This is the top cover of a spider-shaped toy quadcopter, 100,000 a year. It hides the electronics and frames two lit eyes.

Datum: floor under the toy's middle, z up, nose to -y.
- Chassis rim: z 31, 38.6 wide, 60 long. Between the front legs it rises to z 35.6.
- Four legs leave at 45°, 8.8 wide, tops at z 35.4.
- Chassis cups, 3.5 across, take 1.4 x 5 screws from below through 1 mm floors. Floor tops: z 36.6 at (0, -20.8); z 30.2 at (±15.4, 3.5) and (±13.4, 23.7).
- A lens plate, z 37.4 to 38.4, centres on your part at the first cup. Eye corners: (±1.1, -23.3), (±3.3, -25.7), (±7.2, -17.2).
- Battery socket: y 24.2 to 30.2, top z 37, in a cradle 10.4 wide. It must not lift.
- Aerial: a 0.8 mm wire at x 8, level from y 15.5 forward to y -7.5, z 38.5.

Stay below z 55. Expect drops from 0.8 m. Tools open straight.

A thin, tough shell with sculpted fins suits injection-moulded ABS, with a wall of 1.1 mm. Everything inside hangs upright from the roof, and the leg, head and socket openings all run out to the rim, so the tool opens straight without slides.

Five bosses, 3.2 mm across, drop into the chassis cups. Each has a 1.1 mm pilot, and 4 mm of screw reaches into it past the 1 mm floor. The nose boss also passes through the lens plate and centres it, so the lens needs no fixing of its own. The eye windows are 0.1 mm larger all round than the eyes.

At the tail, a notch 11.2 mm wide clears the cradle. A 0.9 mm rib ends 0.1 mm over the socket and keeps it down. The leg openings leave 0.11 mm a side at the rim and a little more above, so the canopy lowers over legs already fitted.

The panel lines are 0.4 mm deep, which leaves about 0.7 mm of wall. A low bead follows the rim between the legs.

The pilots do more than take the screws. If they ended at z 34.8, just past the screws, the four outer bosses would be solid above, about 3.5 mm thick on a 1.1 mm wall, and would leave sink marks on the flanks: their pilots run up to z 37.5. A lump about 3 mm thick still remains above them, so the flanks get a fine spark-eroded grain as well, and the sinks must be judged on the first mouldings. The flanks lean by 2° or more, so the grain leaves the tool unscuffed. Beside the end of the nose pilot, at z 41.2, a straight hole would leave the brow only 0.4 mm thick: that core pin tapers from 1.1 mm across at z 39.8 to 0.4 mm at its end, which leaves 0.7 mm and still clears the screw's point.

The part in CadQuery (millimetres):

```python
"""Canopy. Its flanks have a fine spark-eroded grain outside."""

import math
import cadquery as cq

ROTORS = {"front left": (-45, -1, 49), "rear left": (45, 1, 138), "rear right": (135, -1, 30), "front right": (225, 1, 144)}
LEG_ANGLES = [angle for angle, _, _ in ROTORS.values()]
BODY_WALL = 1.1
DRAFT = 2
PIN_DRAFT = 1
GAP = 0.1  # between mouldings that meet
LEAD_IN = 0.3
SCREW_L = 5
PILOT_D = 1.1
BOSS_D = 3.2  # takes the thread
CUP_DEPTH = 0.8
SEAT = 1.0  # under a head
TIP_ROOM = 0.6
SEAM_Z, WAIST_Z, HEAD_SEAM_Z = 31, 30, 35.6
BODY_ROWS = [
    (-30.5, 3.8, 1.8, 40.6, 40.2, 40.7, 0.75, 0.6, 1.2, 24.6),
    (-28, 5.6, 2.8, 40.7, 40.3, 41, 0.78, 0.4, 2, 23.8),
    (-22, 9.8, 4.6, 41, 40.6, 42.2, 0.78, 0.2, 3.5, 23.4),
    (-16, 13.7, 6.1, 41.6, 41, 43.5, 0.72, 0.25, 5, 23.2),
    (-10, 16.3, 7, 43, 41.7, 44.8, 0.68, 0.4, 7, 23),
    (-3, 18.1, 8.3, 44.5, 42.4, 45.9, 0.63, 0.5, 9, 22.8),
    (3, 19, 9.3, 45.4, 42.7, 46.5, 0.6, 0.6, 10, 22.6),
    (13, 19.3, 10.8, 46.4, 42.4, 47, 0.58, 0.8, 10.5, 22.6),
    (22, 17.1, 11.8, 45.9, 40.3, 46.1, 0.48, 1.4, 9.5, 22.8),
    (27, 14.8, 12.4, 44.2, 37.8, 45.1, 0.42, 2.6, 8.5, 23.2),
    (30.5, 14, 12.3, 42, 36, 44.3, 0.4, 3.5, 8, 23.6),
]
FIN_EDGE, FIN_LEAN = 1.1, 0.1
BODY_ENDS = [(0, -30.2), (9, -26), (25, -26), (25, 26.4), (8, 27.8), (0, 30.2)]  # pointed nose and tail, in plan
DECK_Z, BROW_SLOPE = 39.5, 20  # the flat round the eyes, and the lean of the brow behind it
DECK = [(17, -35), (17, -15), (9.4, -14.6), (6.2, -16.2), (0, -23.2)]
EYE = [(1.1, -23.3), (3.3, -25.7), (7.2, -17.2)]
WINDOW_CORNER = 0.3
MOUTH_Y, MOUTH_Z, MOUTH_SIZE = -24.5, 37.2, (30, 10, 10)
GROOVE_W, GROOVE_DEPTH, GROOVE_END_Z = 0.8, 0.4, 35
TAIL_GROOVE = [(-7.2, 29), (0, 11.3), (7.2, 29)]
FLANK_GROOVE = [(9.1, -15), (11.8, -0.4), (16, 6)]
SNOUT_RIM, SNOUT_RIM_W, SNOUT_RIM_H = [(0, -29.7), (3.7, -28), (9.9, -16.9)], 0.8, 0.5  # the lip round the eyes' flat
NOSE_RIDGE, NOSE_PEAK = [(0, -28.4), (2, -26), (0, -22.8)], (0, -24.6, 41)
BEAD_Y, BEAD_PROUD, BEAD_H = (-12, 16), 0.3, 1.3  # along the canopy's rim, between the legs
NOSE_SCREW_Y = -20.8
SIDE_SCREWS = [(15.4, 3.5), (13.4, 23.7)]  # amidships and at the tail
SIDE_BOSS_Z = SEAM_Z - CUP_DEPTH
SIDE_PILOT_END_Z = 37.5  # well past the screws: solid bosses would sink the flanks
LENS_T = 1.0
LENS_TOP_Z = DECK_Z - BODY_WALL
LENS_Z = LENS_TOP_Z - LENS_T
NOSE_BOSS_Z = LENS_Z - CUP_DEPTH
NOSE_TAPER_Z, NOSE_PILOT_TIP_D = 39.8, 0.4  # from there the nose pilot narrows to its end, between the faces of the brow
CELL_SOCKET = (6.8, 6, 4, 3)
CELL_SOCKET_Y = 30.2
CELL_SOCKET_Z = 33
CELL_SOCKET_BACK_Y = CELL_SOCKET_Y - CELL_SOCKET[1]
TAIL_NOTCH_W, TAIL_NOTCH_L, TAIL_NOTCH_Z = 11.2, 10, CELL_SOCKET_Z + CELL_SOCKET[2] + GAP
HOLD_DOWN_T = 0.9  # the canopy's rib over the socket
LEG_ROWS = [
    (16.5, SEAM_Z, 4.4, 2.2, 4.4, 0.9, 3),
    (28, SEAM_Z, 4.4, 2.2, 4.4, 0.9, 3),
    (32, 31.4, 4.4, 2.2, 4.8, 0.9, 3.5),
    (38, 34.2, 4.8, 2.2, 4.6, 0.9, 3.6),
    (45, 38, 5.6, 2, 4.6, 1.2, 4),
    (52, 41.6, 6.4, 1.8, 4.9, 1.8, 5),
    (57, 42.9, 6.6, 1.8, 5.3, 2.1, 5.3),
    (62, 42.7, 6.1, 1.7, 5, 1.8, 4.8),
    (68, 41.2, 4.9, 1.6, 4.1, 0.9, 3),
    (75, 38.9, 3.7, 1.6, 3.7, 0.7, 1.2),
]
LEG_ROOT_R = LEG_ROWS[0][0]
ROOF_SLANT = 1.25  # upright thickness of a sloping wall, in walls
ROOT_SCREW_R = 32.4
ABOVE = 50
UP, DOWN = cq.Vector(0, 0, 1), cq.Vector(0, 0, -1)


def between(rows, by, share):
    """The row at that share of the run through rows, on curves that never overshoot. The columns in `by` measure the run."""
    steps = [math.dist([a[i] for i in by], [b[i] for i in by]) for a, b in zip(rows, rows[1:])]
    rates = [[(v - u) / h for u, v in zip(a, b)] for a, b, h in zip(rows, rows[1:], steps)]
    slopes = [rates[0], *([2 * p * q / (p + q) if p * q > 0 else 0 for p, q in zip(a, b)] for a, b in zip(rates, rates[1:])), rates[-1]]
    run, k = share * sum(steps), 0
    while k < len(steps) - 1 and run > steps[k]:
        run, k = run - steps[k], k + 1
    t, h = run / steps[k], steps[k]
    return tuple((1 + 2 * t) * (1 - t) ** 2 * a + t * (1 - t) ** 2 * h * p + t * t * (3 - 2 * t) * b + t * t * (t - 1) * h * q for a, b, p, q in zip(rows[k], rows[k + 1], slopes[k], slopes[k + 1]))


def even(rows, count, by=(0,)):
    """Rows at even steps: a loft through uneven sections bulges."""
    return [between(rows, by, k / (count - 1)) for k in range(count)]


def row_at(rows, first):
    return between(rows, (0,), (first - rows[0][0]) / (rows[-1][0] - rows[0][0]))


def stretch(rows, start, end, count):
    return [row_at(rows, start + (end - start) * k / (count - 1)) for k in range(count)]


def both_sides(half):
    """The whole of a plan outline whose +x half is given, from the nose to the tail."""
    return half + [(-x, y) for x, y in half[::-1] if x]


def on_side(points, side):
    return [(side * x, y) for x, y in points][::side]


def grown(points, by):
    """An anticlockwise outline with each side moved out by so much."""
    corners = [cq.Vector(x, y, 0) for x, y in points]
    outward = [(b - a).normalized().cross(UP) for a, b in zip(corners, corners[1:] + corners[:1])]
    moved = [c + (outward[k - 1] + outward[k]) * (by / (1 + outward[k - 1].dot(outward[k]))) for k, c in enumerate(corners)]
    return [(p.x, p.y) for p in moved]


def plan(points, z, grow=0):
    """A level wire along the outline, grown or shrunk."""
    return cq.Wire.makePolygon([cq.Vector(x, y, z) for x, y in grown(points, grow)], close=True)


def prism(points, z, height, grow=0, draft=0):
    """The outline, grown or shrunk, drawn up from z and narrowing with draft."""
    return cq.Workplane("XY", origin=(0, 0, z)).polyline(grown(points, grow)).close().extrude(height, taper=draft)


def loft(wires, ruled=False):
    return cq.Workplane(obj=cq.Solid.makeLoft(wires, ruled))


def flared(points, z, height, draft):
    """The outline drawn up from z, widening with draft and keeping its corners sharp."""
    return loft([plan(points, z), plan(points, z + height, grow=height * math.tan(math.radians(draft)))], ruled=True)


def pin(x, y, root, tip, d, draft=PIN_DRAFT):
    """An upright boss or core pin, d across at its tip and drafted from its root."""
    length, seat, way = abs(tip - root), cq.Vector(x, y, root), UP if tip > root else DOWN
    if not draft:
        return cq.Solid.makeCylinder(d / 2, length, seat, way)
    return cq.Solid.makeCone(d / 2 + length * math.tan(math.radians(draft)), d / 2, length, seat, way)


def bore(x, y, mouth, floor, d):
    """A straight hole with a lead-in at its mouth."""
    way = math.copysign(1, floor - mouth)
    return cq.Workplane(obj=pin(x, y, mouth, floor, d, draft=0)).union(pin(x, y, mouth, mouth + way * LEAD_IN, d, draft=30))


def nose_pilot():
    """The hole for the nose screw's thread. Its end narrows round the screw's point."""
    end_z = NOSE_BOSS_Z - SEAT + SCREW_L + TIP_ROOM
    taper = cq.Solid.makeCone(PILOT_D / 2, NOSE_PILOT_TIP_D / 2, end_z - NOSE_TAPER_Z, cq.Vector(0, NOSE_SCREW_Y, NOSE_TAPER_Z), UP)
    return bore(0, NOSE_SCREW_Y, NOSE_BOSS_Z, NOSE_TAPER_Z, PILOT_D).union(taper)


def cover_section(row, wall, below):
    """The roof of the leg, so much inside its skin, carried on below the seam."""
    _, z, half, skirt, high, crest, _ = row
    side = [(half - wall + 0.02 * below, z - below), (0.97 * half - wall, z + skirt - 0.6 * wall), (crest - 0.2 * wall, z + high - ROOF_SLANT * wall)]
    return both_sides(side)


def line(start, end):
    return cq.Edge.makeLine(cq.Vector(start), cq.Vector(end))


def bezier(*points):
    return cq.Edge.makeBezier([cq.Vector(p) for p in points])


def flank(row):
    """Control points of the side, from the waist up to the fin's edge."""
    y, half, fin_x, fin_z, _, _, full, slope, _, _ = row
    rise, run = full * (fin_z - WAIST_Z), 0.6 * (half - fin_x)
    return [(half, y, WAIST_Z), (half - 0.05 * rise, y, WAIST_Z + rise), (fin_x + run, y, fin_z - slope * run), (fin_x, y, fin_z)]


def bilge(y, half, belly_half, belly_z):
    """Control points of the side, from the waist down to the belly."""
    fall = 0.7 * (WAIST_Z - belly_z)
    return [(half, y, WAIST_Z), (half - 0.06 * fall, y, WAIST_Z - fall), (belly_half + 0.65 * (half - belly_half), y, belly_z + 0.3), (belly_half, y, belly_z)]


def valley_x(row):
    _, _, fin_x, fin_z, valley_z, *_ = row
    return fin_x - min(FIN_EDGE, 0.3 * fin_x) - FIN_LEAN * (fin_z - valley_z)


def crown(y, half, foot_z, crest_z):
    return bezier((half, y, foot_z), (0, y, 2 * crest_z - foot_z), (-half, y, foot_z))


def closed(first, side, last):
    """A wire from the edges of its +x side and the two that cross the middle."""
    return cq.Wire.assembleEdges([first, *side, last, *(edge.mirror("YZ") for edge in side[::-1])])


def across(x, y, z):
    return line((-x, y, z), (x, y, z))


def body_section(row):
    y, half, fin_x, fin_z, valley_z, crest_z, _, _, belly_half, belly_z = row
    inner_edge = (fin_x - min(FIN_EDGE, 0.3 * fin_x), y, fin_z)
    side = [bezier(*bilge(y, half, belly_half, belly_z)[::-1]), bezier(*flank(row)), line((fin_x, y, fin_z), inner_edge), line(inner_edge, (valley_x(row), y, valley_z))]
    return closed(across(belly_half, y, belly_z), side, crown(y, valley_x(row), valley_z, crest_z))


def slant(y):
    """How much thicker a side wall is across x, where the body narrows."""
    return math.hypot(1, row_at(BODY_ROWS, y + 0.5)[1] - row_at(BODY_ROWS, y - 0.5)[1])


def canopy_room_section(row, wall):
    y, _, _, _, valley_z, crest_z, *_ = row
    skin, foot_x, thicker = bezier(*flank(row)), valley_x(row), slant(y)
    inner = []
    for k in range(201):
        way = skin.tangentAt(k / 200)
        inner.append(skin.positionAt(k / 200) + cq.Vector(-way.z * thicker, 0, way.x) * wall)
    limit = min(foot_x + 1.6 * wall, inner[40].x)
    inner = [p for p in inner if p.x > limit]
    points = [inner[round(k * (len(inner) - 1) / 6)] for k in range(7)]
    steep = 2 * (crest_z - valley_z) / foot_x
    foot = (min(foot_x + 0.5 * wall, points[-1].x - 0.5), y, valley_z - wall * (math.hypot(1, steep) + 0.5 * steep))
    low = (points[0].x + 0.1, y, WAIST_Z - 2)
    side = [line(low, points[0]), cq.Edge.makeSpline(points, parameters=list(range(7))), line(points[-1], foot)]
    return closed(across(*low), side, crown(y, foot[0], foot[2], crest_z - wall))


def from_waist(points, reach, draft, z=WAIST_Z):
    """A plan outline, drawn up and down from its widest level with draft."""
    return loft([plan(points, z + rise, grow=-abs(rise) * math.tan(math.radians(draft))) for rise in (-reach, 0, reach)], ruled=True)


def make_body_skin():
    return loft([body_section(row) for row in even(BODY_ROWS, 26)]).intersect(from_waist(both_sides(BODY_ENDS), 20, DRAFT))


def over_deck(wall):
    """What lies over the flat round the eyes, in front of the brow."""
    high = BODY_ROWS[4][5] - DECK_Z + wall
    return loft([plan(both_sides(DECK), DECK_Z - wall + rise, grow=0.7 * wall + rise * math.tan(math.radians(BROW_SLOPE))) for rise in (0, high)], ruled=True)


def canopy_room(wall):
    rows = stretch(BODY_ROWS, BODY_ROWS[0][0] + wall / 2, BODY_ROWS[-1][0], 24)
    return (
        loft([canopy_room_section(row, wall) for row in rows])
        .intersect(prism(both_sides(BODY_ENDS), WAIST_Z - 3, 22, grow=0.1 - wall, draft=DRAFT))
        .cut(over_deck(wall))
    )


def chassis_zone(gap=0):
    """What of the body belongs to the chassis: all under the seam, and the head between the front legs."""
    apex = -(LEG_ROWS[0][2] + GAP) * math.sqrt(2)
    head = prism([(0, apex), (-35, apex - 35), (35, apex - 35)], SEAM_Z, HEAD_SEAM_Z + gap - SEAM_Z, grow=gap, draft=DRAFT)
    return cq.Workplane("XY").box(100, 100, SEAM_Z, centered=(True, True, False)).union(head)


def leg_notch(play=1.5 * GAP):
    """The opening in the canopy through which a leg passes."""
    return cq.Workplane("YZ", origin=(LEG_ROOT_R - 2, 0, 0)).polyline(cover_section(LEG_ROWS[0], -play, 2)).close().extrude(ROOT_SCREW_R - LEG_ROOT_R)


def canopy_screws():
    """x, y and the level at which the canopy's boss ends."""
    return [(0, NOSE_SCREW_Y, NOSE_BOSS_Z), *((side * x, y, SIDE_BOSS_Z) for x, y in SIDE_SCREWS for side in (1, -1))]


def groove_tool(path, skin):
    """A panel line, sunk evenly into the skin."""
    return (
        cq.Workplane("XY", origin=(0, 0, GROOVE_END_Z))
        .polyline(path)
        .offset2D(GROOVE_W / 2)
        .extrude(ABOVE - GROOVE_END_Z)
        .cut(skin.translate((0, 0.01, -GROOVE_DEPTH)))
    )


def bead(side):
    """The raised band along the canopy's rim."""
    sections = []
    for y, half, *_ in stretch(BODY_ROWS, *BEAD_Y, 12):
        sunk, out = half - 0.7 * BODY_WALL, half + BEAD_PROUD
        corners = [(sunk, SEAM_Z - 0.5), (out, SEAM_Z - 0.5), (out - 0.15, SEAM_Z + BEAD_H), (sunk, SEAM_Z + BEAD_H + 0.5)]
        sections.append(cq.Wire.makePolygon([cq.Vector(side * x, y, z) for x, z in corners], close=True))
    return loft(sections)


def snout_lip():
    """The lip round the eyes' flat."""
    root = DECK_Z - BODY_WALL / 2
    edge = both_sides(SNOUT_RIM)
    inner = [(x, y + (2 * SNOUT_RIM_W if k in (2, 3) else 0)) for k, (x, y) in enumerate(grown(edge, -SNOUT_RIM_W))]
    return prism(edge, root, DECK_Z + SNOUT_RIM_H - root, draft=2 * DRAFT).cut(flared(inner, root, 2 * BODY_WALL, 2 * DRAFT))


def nose_ridge():
    """The ridge between the eyes."""
    base = [cq.Vector(x, y, DECK_Z) for x, y in both_sides(NOSE_RIDGE)]
    sides = [[a, b, cq.Vector(NOSE_PEAK)] for a, b in zip(base, base[1:] + base[:1])]
    faces = [cq.Face.makeFromWires(cq.Wire.makePolygon(corners, close=True)) for corners in [base, *sides]]
    return cq.Workplane(obj=cq.Solid.makeSolid(cq.Shell.makeShell(faces)))


def make_canopy():
    skin = make_body_skin()
    canopy = (
        skin.union(bead(1))
        .union(bead(-1))
        .cut(chassis_zone(GAP))
        .cut(over_deck(0))
        .union(snout_lip())
        .union(nose_ridge())
    )
    for path in (TAIL_GROOVE, on_side(FLANK_GROOVE, 1), on_side(FLANK_GROOVE, -1)):
        canopy = canopy.cut(groove_tool(path, skin))
    canopy = canopy.cut(canopy_room(BODY_WALL))
    for angle in LEG_ANGLES:
        canopy = canopy.cut(leg_notch().rotate((0, 0, 0), (0, 0, 1), angle))

    mouth = cq.Workplane("XY", origin=(0, MOUTH_Y - MOUTH_SIZE[1], MOUTH_Z - MOUTH_SIZE[2])).box(*MOUTH_SIZE, centered=(True, False, False))
    tail_notch = (
        cq.Workplane("XY", origin=(0, CELL_SOCKET_Y, SEAM_Z - 1))
        .rect(TAIL_NOTCH_W, TAIL_NOTCH_L)
        .extrude(TAIL_NOTCH_Z - SEAM_Z + 1, taper=DRAFT)
    )
    canopy = canopy.cut(mouth).cut(tail_notch)
    for side in (1, -1):
        window = prism(on_side(EYE, side), LENS_TOP_Z - 1, 1 + BODY_WALL, grow=GAP).edges("|Z").fillet(WINDOW_CORNER)
        canopy = canopy.cut(window)

    rib = [(HOLD_DOWN_T / 2, CELL_SOCKET_BACK_Y), (HOLD_DOWN_T / 2, CELL_SOCKET_Y), (-HOLD_DOWN_T / 2, CELL_SOCKET_Y), (-HOLD_DOWN_T / 2, CELL_SOCKET_BACK_Y)]
    inside = flared(rib, TAIL_NOTCH_Z, ABOVE - TAIL_NOTCH_Z, PIN_DRAFT / 2)
    for x, y, boss_z in canopy_screws():
        inside = inside.union(pin(x, y, ABOVE, boss_z, BOSS_D))
    canopy = canopy.union(inside.intersect(canopy_room(BODY_WALL / 2)))

    # holes
    canopy = canopy.cut(nose_pilot())
    for x, y, boss_z in canopy_screws()[1:]:
        canopy = canopy.cut(bore(x, y, boss_z, SIDE_PILOT_END_Z, PILOT_D))
    return canopy


result = make_canopy()
```
